A toy quadcopter carries its cell below the body, in a holder that the owner may open only with a tool.

Datum: the flat underside of the body, z 0, with z down; x across, y to the rear; mm.
- Cell: 20 wide, 25 long, 6 thick, between two 0.5 foam pads; it may swell by 0.6.
- Body: two rails with inner faces at x ±11.4, 0.9 deep, each with a gap at y -2.4, 3.8 wide at its narrowest. Holes for 1.4 mm thread-forming screws at (±12.9, -2.4). Steps at y ±14.5, front and rear.
- Charge socket: in the body's rear, 7.5 wide about x -2.4, from y 10.4 to 15.4. It comes down through the body's floor to 0.05 above the datum; the holder's rim must stay 0.15 below it.
- Ground: z 12.5; stay at least 3 above it.
- Load: 20 N sideways, 6.7 below the datum.
- A pressure sensor in the body above needs outside air.
- It must not go on the wrong way round.
- Yearly need: 100,000.

The depth adds up from the cell: 6 + 2 x 0.5 + 0.6 = 7.6 mm inside, plus a 1.1 mm floor, makes 8.7. That leaves 3.8 mm to the ground.

I mould a plain tray in ABS, 22.6 x 28.8 mm at the rim, with one degree of draft. Inside it is 20.4 wide at the rim and still just over 20 at the floor.

The rim has 0.1 mm each side to the rails, which back it against the 20 N. What is left is tipping: 20 x 6.7 mm over the 24.2 mm from one rim to the far screw gives 5.5 N of pull. Two ears, 3.6 wide and 1.3 thick, carry the screws through the rails' gaps. They sit 2.4 mm off centre, so a box turned round finds no gaps.

The ears' holes point along the pull and are formed by core pins. Two slots of 14 x 1.1 mm in the floor let air in.

The part in CadQuery (millimetres):

```python
"""Battery box. Here z runs up from the ground: the brief's datum, the body's underside, is at z 12.5."""

import math
import cadquery as cq

DRAFT = 1
SEAM_Z = 15.1
FRONT_Y = 15.75
FLOOR_Z = 12.5
BOX_W = 22.6
BOX_L = 28.8
BOX_Z = 3.8
BOX_R = 1.2
BOX_WALL = 1.1
BOX_SCREWS, EAR_W, EAR_T = [(12.9, -2.4), (-12.9, -2.4)], 3.6, 1.3  # off centre, so that the box goes on one way only
VENT, VENT_Y, VENT_PITCH, VENTS = (14, 1.1), -11.1, 2.3, 2
FLIGHT_Z = 15
USB_AT, USB = (-2.4, 12), (7.5, 5, 2.45)  # USB Micro-B receptacle
CLEAR_D = 1.6


def usb_notch():
    """Room under the charge socket: it takes 0.1 off the rim of the box's rear wall."""
    half = USB[0] / 2 + 0.2
    y0, z0 = USB_AT[1] - 2.6, FLIGHT_Z - USB[2] - 0.15
    return (
        cq.Workplane("XY")
        .box(2 * half, FRONT_Y + 1 - y0, SEAM_Z - z0, centered=False)
        .translate((USB_AT[0] - half, y0, z0))
    )


def box_plan(inset=0):
    return (
        cq.Sketch()
        .rect(BOX_W - 2 * inset, BOX_L - 2 * inset)
        .vertices()
        .fillet(BOX_R - 0.7 * inset)
    )


def box_form(inset=0):
    return (
        cq.Workplane("XY", origin=(0, 0, FLOOR_Z))
        .placeSketch(box_plan(inset))
        .extrude(-(FLOOR_Z - BOX_Z - inset), taper=DRAFT)
        .faces("<Z")
        .edges()
        .fillet(0.8 - inset / 2)
    )


ears = (
    cq.Workplane("XY", origin=(0, 0, FLOOR_Z))
    .pushPoints([(x - math.copysign(EAR_W / 2, x), y) for x, y in BOX_SCREWS])
    .slot2D(2 * EAR_W, EAR_W)
    .extrude(-EAR_T, taper=DRAFT)
)

screw_holes = (
    cq.Workplane("XY", origin=(0, 0, FLOOR_Z))
    .pushPoints(BOX_SCREWS)
    .circle(CLEAR_D / 2)
    .extrude(-EAR_T)
)

# vents for the cell and the barometer
vents = (
    cq.Workplane("XY", origin=(0, VENT_Y, BOX_Z))
    .rarray(1, VENT_PITCH, 1, VENTS)
    .slot2D(*VENT)
    .extrude(BOX_WALL)
)

result = (
    box_form()
    .union(ears)
    .cut(box_form(BOX_WALL))
    .cut(screw_holes)
    .cut(usb_notch())
    .cut(vents)
)
```
